- Barrel of a spring balancer that helps a robot's shoulder hold its arm up. Datum: the head end.
- Head: a spigot 169.8 mm in diameter enters 10 mm, against a 180 mm shoulder, where the head is welded to the barrel.
- Rod guide at the other end: the same diameter enters 20 mm, and its 180 mm shoulder lies 622 mm from the datum. It has six radial M8 threads, evenly spaced, at 610 mm.
- Inside, a piston's plastic guide band of 169.8 mm slides between 15 and 348 mm with each move of the arm. Springs of 166 mm outside diameter lie beyond the piston.
- The springs press on the guide and so stretch the barrel with up to 10 kN.
- One per robot, 400 a year.

The guide band needs a smooth, round bore over half the length, and both end pieces centre in it. Cold-drawn cylinder tube comes close to that already, so it is sawn to 622 mm and honed right through to 170 H8. Ordinary welded tube would have to be bored first.

The outside is 180 mm, flush with both shoulders, which leaves a 5 mm wall. Strength hardly matters in the tube itself: 10 kN on the section through the holes is 4 MPa. At the six 9 mm screw holes the pressure is 10,000 / (6 × 8 × 5) = 42 MPa, which S235 bears easily. The holes lie 12 mm from the end, outside the piston's travel.

The model, in FreeCAD:

```python
"""Balancer tube."""

import FreeCAD as App
import Part
from FreeCAD import Vector

CLEAR = {3: 3.4, 4: 4.5, 5: 5.5, 6: 6.6, 8: 9, 10: 11, 12: 13.5, 16: 17.5, 20: 22, 24: 25}
BALANCER_TUBE = (180, 5)
TUBE_FROM = 90
TUBE_TO = 712
GUIDE_FROM = 692


def tube(d, wall, length):
    outside = Part.makeCylinder(d / 2, length)
    return outside.cut(Part.makeCylinder(d / 2 - wall, length))


def drilled(r, z, d, depth):
    hole = Part.makeCylinder(d / 2, depth + 3, Vector(r - depth, 0, z), Vector(1, 0, 0))
    return [hole.rotated(Vector(0, 0, 0), Vector(0, 0, 1), 60 * k) for k in range(6)]


GUIDE_SCREW_Z = (GUIDE_FROM + TUBE_TO) / 2 - 2
size = BALANCER_TUBE
length = TUBE_TO - TUBE_FROM
cuts = drilled(BALANCER_TUBE[0] / 2, GUIDE_SCREW_Z - TUBE_FROM, CLEAR[8], BALANCER_TUBE[1] + 2)

piece = tube(*size, length)
for hole in cuts:
    piece = piece.cut(hole)

result = piece
Part.show(result)
```
